A robot vacuum's sweeping roller carries two soft blades, with bristle strips between them. Please design the blade; we need 100,000 a year.

Take the roller's axis as datum. The core is 136 mm long, with a flange 26 mm across closing each end. Each blade is held in a straight T-slot, open at the core's ends until the flanges go on. The slot is 4.2 wide from 4.5 to 6.8 mm out, then 1.8 wide up to the core's surface at 8 mm.

The floor is 19.1 mm from the axis, and the chamber round the roller has a radius of 21.5. The roller turns at 1,200 rpm; a stall puts up to 10 N on a blade's tip. Crumbs and hair must be driven toward the middle, because the inlet behind is only 64 mm wide. The blade has to sweep hard floors without scratching and give way over carpet.

The blade must bend at every turn and yet stay in its slot, so it is moulded in TPE with a thick foot and a tapering fin.

The foot is 4 × 2.1 mm with a 1.6 mm neck, 0.1 clear of the slot on each side, and dead straight so that it slides in from the end. At 135.6 mm long it leaves 0.2 mm before each flange.

Only the fin is shaped to move dirt. Its tip leads by 20° at both ends and trails by 20° in the middle, so the blade forms a V that pushes inward to the inlet. An extruded strip could not change its lean along its length, which is why this part is moulded. The slot takes the foot either way round, and back to front the V drives dirt out to the ends. A notch in the foot's leading side, 6 × 1 mm and 0.5 deep, therefore shows the fitter which way round the blade goes. The core is alike at both ends too, so the notch lies at the end where the roller is driven: both blades go in with their notches at the same end, and the driven flange is fitted there. The notch runs out at the blade's end face, where it still shows once the blade is home; a mark farther in would be hidden in the slot. It is cut from the foot's inner edge, clear of the shoulders that hold the blade.

The fin reaches 20 mm from the axis, 0.9 past the floor line, so it wipes rather than hovers, and it still clears the chamber. Where it stands upright it thins from 1.6 mm at the root to 1.0 at the tip; where it leans most, at the ends and in the middle, from 1.3 to 0.8. The taper spreads the bend over the fin's inner half, where an even thickness would gather it at the root.

The model, in build123d:

```python
"""Roller blade."""

import math
from build123d import *

DRAFT = 1  # degrees
ROLLER_R = 20
CORE_HALF = 68
BLADE_LEAN = 20  # degrees: the tips of blades and bristles lead by this at the ends and trail in the middle, a V that drives dirt inward


def polar(r, angle, centre=(0, 0)):
    return centre[0] + r * math.cos(math.radians(angle)), centre[1] + r * math.sin(math.radians(angle))


def facing_up(face):
    return face if face.normal_at().Z > 0 else -face


def outline(*corners):
    """A closed sketch through corners (x, y) or (x, y, fillet radius); ("arc", x, y) bows the next side through that point."""
    ring, edges = [*corners, corners[0]], []
    for k, here in enumerate(corners):
        if here[0] != "arc" and ring[k + 1][0] == "arc":
            edges.append(Edge.make_three_point_arc(here[:2], ring[k + 1][1:], ring[k + 2][:2]))
        elif here[0] != "arc":
            edges.append(Edge.make_line(here[:2], ring[k + 1][:2]))
    face = Face(Wire(edges))
    for x, y, radius in (c for c in corners if len(c) == 3 and c[0] != "arc" and c[2]):
        face = face.fillet_2d(radius, [face.vertices().sort_by_distance((x, y, 0))[0]])
    return facing_up(face)


def drafted(face, z0, z1, draft=DRAFT, on=Plane.XY):
    """The face extruded from z0 to z1, narrowing on its way."""
    way = Vector(0, 0, abs(z1 - z0))
    solid = Solid.extrude_taper(face, way, draft) if draft else Solid.extrude(face, way)
    return (solid if (solid.center().Z > 0) == (z1 > z0) else solid.mirror(Plane.XY)).moved(on.location * Pos(0, 0, z0))


def pad(face, z0, z1, draft=DRAFT, on=Plane.XY):
    add(drafted(face, z0, z1, draft, on))


def blade_lean(z):
    return BLADE_LEAN * (1 - 2 * abs(z) / CORE_HALF)


def fin_section(z, half_root=0.8, half_tip=0.5):
    """The blade beyond its slot, at z along the roller."""
    x, y = polar(ROLLER_R - 0.05, blade_lean(z))
    return Pos(0, 0, z) * outline((8.2, -half_root), (x, y - half_tip), (x, y + half_tip), (8.2, half_root))


# its foot is straight, to slide into the core; only the fin forms the V
end = CORE_HALF - 0.2
with BuildPart() as blade:
    pad(outline((4.6, -2), (6.7, -2), (6.7, -0.8), (8.2, -0.8), (8.2, 0.8), (6.7, 0.8), (6.7, 2), (4.6, 2)), -end, end, 0)
    add(Solid.make_loft([fin_section(end * k / 4).outer_wire() for k in range(-4, 5)], ruled=True))
    # a notch marks the foot's leading side (-y) at the roller's driven end (+z)
    add(drafted(outline((4.5, -2.1), (5.6, -2.1), (5.6, -1.5), (4.5, -1.5)), end - 6, end + 1, 0), mode=Mode.SUBTRACT)

result = blade.part
```
